- Fixed screw on which an adjuster runs to set a valve actuator's spring.
- Datum: the underside of the steel head that carries the screw; depths downward.
- Head: S235, 12 mm thick, with a 38 mm hole. The joint is permanent and its top must be flush.
- Adjuster: 27 mm long, tapped M45 × 2; works from 0 to 51 mm down and pushes up with at most 21.7 kN.
- Stem tail: 20 mm across, rises on the axis to 66 mm down.
- Stop tube below it: 31 mm across, its top edge chamfered 0.5 mm, reaches 121 mm down at full lift. The screw must stop it 1 mm later if the main stop is missing; the total thrust is then 40 kN, 22 kN of it from the tube.
- Sheltered, but not dry. 200 a year.

The stop tube sets the length. The adjuster needs only 51 mm of thread, but the screw runs down to 120 mm, so that its end catches the tube 1 mm past full lift.

A 24 mm bore clears the stem's tail by 2 mm all round. Between bore and thread root about 970 mm² are left, so 40 kN gives 41 MPa. The tube's 22 kN lands on a ring of 176 mm² and gives 125 MPa. That allows mild steel S235, which also welds well to the head. The screw is turned from bar and blackened.

At the top a 37.9 mm spigot enters the head's hole. The 45 mm shoulder under it pushes on the head's underside, so the thrust doesn't hang on the weld. The spigot ends 4 mm below the head's top, which leaves a recess for a weld that is dressed flush.

CAD program (CadQuery, mm):

```python
"""Adjusting screw.

z = 0 is its lower end; the head's underside, from which the brief measures down, is at z = 120.
STOP_TOP, SCREW_Z and TOWER_TOP are heights in the whole valve.
"""

import cadquery as cq

STROKE = 38
PLAY = 0.1  # on the diameter of a register or a guide
EDGE = 1  # usual chamfer
STOP_TOP = 831
SCREW_D = 45
SCREW_SPIGOT_D = 38
SCREW_BORE = 24
SCREW_Z = STOP_TOP + STROKE + 1  # 1 past full lift, where the screw stops the tube if the main stop is missing
TOWER_TOP = 1002
HEAD_T = 12

top = TOWER_TOP - SCREW_Z

# body and spigot
result = (
    cq.Workplane("XY")
    .circle(SCREW_D / 2)
    .extrude(top - HEAD_T)
    .faces(">Z")
    .workplane()
    .circle((SCREW_SPIGOT_D - PLAY) / 2)
    .extrude(HEAD_T - 4)
)

# outer chamfers
result = result.faces(">Z").edges().chamfer(EDGE)
result = result.faces("<Z").edges().chamfer(1.5)

# bore, chamfered at the bottom
result = result.faces("<Z").workplane().hole(SCREW_BORE)
result = result.faces("<Z").edges(cq.selectors.RadiusNthSelector(0)).chamfer(EDGE)
```
